Both the telescope and the plummet of a surveying instrument end in an eyepiece. This part screws into either one, holds the adjustable reticle and carries the focusing ring of the eyepiece.

Distances run outward from the face it is screwed against:
- Mounting hole: M10 × 0.75, at least 5 mm deep, with a 6 mm light path.
- Reticle cell: 10 mm across, 3.2 long, seated at 1 mm. It must turn, shift by 0.25 mm each way, and then be locked from outside after mounting.
- Focusing ring: it starts at 3.5 mm with an 18.2 mm bore, which runs on a 15.5 × 1.5 O-ring. From 7.5 mm on it has an M16 × 0.75 thread. It needs 0.5 mm of inward travel.
- The eyepiece's 10 mm snout reaches in to 6.7 mm.
- On the telescope only, a rear plate surrounds the barrel: its hole is 18.6 mm across up to 1.5 mm, and 26 mm from there to 3.5 mm. It is fitted after the barrel.
- Outdoors, IP65. Two per instrument, 6,000 a year.

All the diameters share one axis, so the barrel is turned from aluminium bar and black anodised, which also kills stray light inside.

An M10 spigot, 5 mm long and threaded over 3.7, leads to an 18 mm body that stops on the mounting face. Inside, a 6.4 mm bore opens at 1 mm into one of 10.6 mm. Its step seats the reticle cell and leaves it 0.3 mm each way. Four M2 threads at 90 degrees, 2.3 mm from the face, take set screws that centre and lock the cell. They lie close to the face, so the focusing ring leaves them open to a key. On the telescope the rear plate hides them, so there the reticle is set before that plate goes on.

The O-ring groove runs from 4.2 to 6.2 mm. It is 1.15 mm deep, which squeezes the cord by about 16%: tight against rain, and enough drag to keep the focus. The four set screws lie outside this ring and their holes lead into the bore, so thread lock must seal them, and the M10 thread as well. The body ends at 7 mm, half a millimetre short of the ring's step, which is the inward travel asked for. The M16 thread follows, up to 11.2 mm.

The part in build123d (millimetres):

```python
"""Eyepiece barrel."""

import math
from build123d import *

def tan(degrees):
    return math.tan(math.radians(degrees))


BARREL_THREAD = 10
EYE_THREAD = 16
BARREL_R = 9
EYE_SHOULDER = 7


def side_plane(side, x=0, z=0):
    """Faces outward on the left (-1) or the right (1), with y up."""
    return Plane((side * x, 0, z), x_dir=(0, side, 0), z_dir=(side, 0, 0))


RISING, SINKING = (Align.CENTER, Align.CENTER, Align.MIN), (Align.CENTER, Align.CENTER, Align.MAX)


def outline(corners):
    """A closed sketch through corners (x, y), or (x, y, radius) where rounded."""
    with BuildSketch() as shape:
        Polygon(*[c[:2] for c in corners], align=None)
        for x, y, radius in (c for c in corners if len(c) == 3):
            fillet(shape.vertices().sort_by_distance((x, y, 0))[0], radius)
    return shape.sketch


def section(profile):
    """Half a turned piece, through corners (r, z); a third number is a chamfer, or a radius if negative."""
    corners = []
    for before, (r, z, *edge), after in zip(profile[-1:] + profile, profile, profile[1:] + profile[:1]):
        if edge and edge[0] > 0:
            corners += [tuple(Vector(r, z) + (Vector(*near[:2]) - Vector(r, z)).normalized() * edge[0])[:2] for near in (before, after)]
        else:
            corners.append((r, z, -edge[0]) if edge else (r, z))
    return outline(corners)


def turn(profile, mode=Mode.ADD):
    revolve(Plane.XZ * section(profile), Axis.Z, mode=mode)


def relief(r, z0, z1, depth):
    """The corners of a groove from z0 to z1 in a diameter of radius r."""
    return [(r, z0), (r - depth, z0), (r - depth, z1), (r, z1)]


def pegs(plane, spots, d, length, draft=0, mode=Mode.ADD):
    """Round bosses, d across on the plane, along its normal (against it if negative); they grow by the draft."""
    far = d + 2 * abs(length) * tan(draft)
    with Locations(plane), Locations(*spots):
        if draft:
            Cone(*((d / 2, far / 2) if length > 0 else (far / 2, d / 2)), abs(length), align=RISING if length > 0 else SINKING, mode=mode)
        else:
            Cylinder(d / 2, abs(length), align=RISING if length > 0 else SINKING, mode=mode)


def holes(plane, spots, d, depth, draft=0):
    """Holes into the face that lies in the plane; with draft they narrow inward."""
    pegs(plane, spots, d, -depth, -draft, Mode.SUBTRACT)


CENTRE = [(0, 0)]
RETICLE_SEAT = 1
RETICLE_SCREWS = [Plane(Rot(0, 0, 45 + 90 * k) * side_plane(1, BARREL_R, 2.3).location) for k in range(4)]
EYEPIECE_BARREL = [(3.2, -5), (BARREL_THREAD / 2, -5, 0.5), *relief(BARREL_THREAD / 2, -1.3, 0, 0.6)[:3],
                   (BARREL_R, 0), *relief(BARREL_R, 4.2, 6.2, 1.15), (BARREL_R, EYE_SHOULDER, 0.3),
                   *relief(EYE_THREAD / 2, EYE_SHOULDER, EYE_SHOULDER + 1.3, 0.6)[1:], (EYE_THREAD / 2, 11.2, 0.5),
                   (5.3, 11.2), (5.3, RETICLE_SEAT), (3.2, RETICLE_SEAT)]

with BuildPart() as barrel:
    turn(EYEPIECE_BARREL)
    for plane in RETICLE_SCREWS:
        holes(plane, CENTRE, 2, 4.5)

result = barrel.part
```
